Close the round service opening in the shoulder end of a robot's upper arm, and let the cable harness through. The opening is 368 mm across, with eight M6 threads on a 396 mm circle, the first at 22.5° from the arm's centreline, in a machined face on a hub 560 mm across. The harness passes through the middle in a bought split gland: it has a 59.6 mm spigot and two M6 screws 88 mm apart, on the centreline, that must find their thread in this part. Fitters will lean on it, say 1 kN. Weld-shop dust and spatter outside, 100 a year.

This is a lid, so it stays a flat disc: S235, cut from plate, tapped in a jig and painted.

The gland's screws set the thickness. In 6 mm plate an M6 thread has six full turns, enough to do without welded nuts, while 3 mm sheet would leave three. The same 6 mm is stiff enough to lean on: 1 kN in the middle bends it about 0.5 mm, reckoned as a disc supported on its screw circle.

At 420 mm across, it leaves 12 mm of rim outside the screw circle and overlaps the opening by 26 mm all round. The 60 mm centre hole takes the gland's spigot. The gland's threads lie on the centreline, 44 mm from the middle, and the cover screws are 198 mm out, so the two sets don't crowd each other. It weighs about 6 kg, light enough to lift off by hand.

The part in build123d (millimetres):

```python
"""Hub cover."""

import math
from build123d import *

PITCH = {3: 0.5, 4: 0.7, 5: 0.8, 6: 1, 8: 1.25, 10: 1.5, 12: 1.75, 14: 2, 16: 2, 20: 2.5, 24: 3, 36: 4}
CLEAR = {3: 3.4, 4: 4.5, 5: 5.5, 6: 6.6, 8: 9, 10: 11, 12: 13.5, 14: 15.5, 16: 17.5, 20: 22}
HUB_RING = (396, 8, 6)
COVER_SHEET = 6
COVER_RIM = 12
GLAND = (60, 88)  # hole in the cover, screw spacing
CUT = Mode.SUBTRACT


def polar(radius, degrees):
    return radius * math.cos(math.radians(degrees)), radius * math.sin(math.radians(degrees))


def ring(bolts):
    return [polar(bolts[0] / 2, 360 * (k + 0.5) / bolts[1]) for k in range(bolts[1])]


def spots(frame, points, z=0):
    return [frame * Pos(x, y, z) for x, y in points]


def outline(points):
    """A face through corners (x, y) or rounded corners (x, y, radius)."""
    ends = []
    for k, p in enumerate(points):
        here, before, after = (Vector(*q[:2]) for q in (p, points[k - 1], points[(k + 1) % len(points)]))
        if len(p) == 2:
            ends.append((here, None, here))
            continue
        a, b = (before - here).normalized(), (after - here).normalized()
        half = math.acos(a.dot(b)) / 2
        ends.append((here + a * p[2] / math.tan(half), here + (a + b).normalized() * p[2] * (1 / math.sin(half) - 1), here + b * p[2] / math.tan(half)))
    edges = []
    for (start, middle, end), following in zip(ends, ends[1:] + ends[:1]):
        edges += [Edge.make_three_point_arc(start, middle, end)] if middle is not None else []
        edges += [Edge.make_line(end, following[0])] if (end - following[0]).length > 1e-6 else []
    face = Face(Wire(edges))
    return face if face.normal_at().Z > 0 else -face


class Turned(BasePartObject):
    """A profile of (radius, z) or (radius, z, fillet) revolved about z."""

    def __init__(self, profile, mode=Mode.ADD):
        super().__init__(Solid.revolve(outline(profile).rotate(Axis.X, 90), 360, Axis.Z), mode=mode)


class Drum(Turned):
    """A round or a tube from z0 to z1, with broken outer edges if edge is given."""

    def __init__(self, d, z0, z1, bore=0, edge=0, mode=Mode.ADD):
        rim = [(d / 2 - edge, z0), (d / 2, z0 + edge), (d / 2, z1 - edge), (d / 2 - edge, z1)] if edge else [(d / 2, z0), (d / 2, z1)]
        super().__init__([(bore / 2, z0), *rim, (bore / 2, z1)], mode)


class Drilled(Drum):
    def __init__(self, d, depth):
        super().__init__(d, -depth, 0, mode=CUT)


class Tapped(Turned):
    """A blind thread below z = 0, with its core hole three pitches deeper."""

    def __init__(self, d, depth):
        core, floor = (d - PITCH[d]) / 2, -depth - 3 * PITCH[d]
        super().__init__([(0, 0), (0, floor - 0.6 * core), (core, floor), (core, -depth), (d / 2, -depth), (d / 2, 0)], CUT)


def clearance_holes(frame, points, thread, depth):
    with Locations(*spots(frame, points)):
        Drilled(CLEAR[thread], depth)


def tapped_holes(frame, points, thread, depth, through=False):
    with Locations(*spots(frame, points)):
        (Drilled if through else Tapped)(thread, depth)


def up(z):
    return Pos(0, 0, z)


GLAND_HOLES = [(-GLAND[1] / 2, 0), (GLAND[1] / 2, 0)]
bolts = HUB_RING
gland = True

with BuildPart() as cover:
    Drum(bolts[0] + 2 * COVER_RIM, 0, COVER_SHEET)
    clearance_holes(up(COVER_SHEET), ring(bolts), bolts[2], COVER_SHEET)
    if gland:
        Drum(GLAND[0], 0, COVER_SHEET, mode=CUT)
        tapped_holes(up(COVER_SHEET), GLAND_HOLES, 6, COVER_SHEET, through=True)

result = cover.part
```
